Rain must not reach the circuit board of an ultrasonic distance sensor that looks out of a robot's nose. The board, 45 x 20 mm, lies at the bottom of a well of 46 x 21 mm with 1 mm corners. Its two round transducers are 16 mm across, 26 mm apart and 12 mm high, and must stay uncovered in front. Screw heads stand 1.4 mm above the board. The well's mouth is 12.4 mm above the board's face. What we need closes the gap between transducers and wall, follows their tolerances, and doesn't press on the board. It sees sun, rain and light vibration; 20 pieces are needed a year.

A rigid frame would need a seal round both transducers and another round the wall. A soft sheet does all three at once, so I use closed-cell foam, 4 mm thick, which doesn't soak up water. Cutting it by laser needs no die, which suits 20 a year.

The fit is a small squeeze everywhere. The outline is 46.6 x 21.6 mm, 0.3 mm larger than the well on each side. The two holes are 15.4 mm, again 0.3 mm tight on each side, and 26 mm apart.

The narrowest web, between a hole and the short end, is 2.6 mm, and 3.1 mm remain along the long sides. That is enough to handle the piece without tearing it. At 4 mm thick it can sit above the screw heads, clear of the board, and still leave the transducers' faces standing out in front.

The part in build123d (millimetres):

```python
"""Ranger mask. Closed-cell foam round the ranger's eyes, which keeps the rain off its board."""

from build123d import *

RANGER = (45, 20)
RANGER_EYES, RANGER_EYE = 26, (16, 12)
MASK_T = 4
MASK_SQUEEZE = 0.3


def circles(points, d):
    """Holes in the sketch at hand."""
    with Locations(*points):
        Circle(d / 2, mode=Mode.SUBTRACT)


with BuildPart() as mask:
    with BuildSketch():
        RectangleRounded(*(size + 1 + 2 * MASK_SQUEEZE for size in RANGER), 1)
        circles([(side * RANGER_EYES / 2, 0) for side in (-1, 1)], RANGER_EYE[0] - 2 * MASK_SQUEEZE)
    extrude(amount=MASK_T)

result = mask.part
```
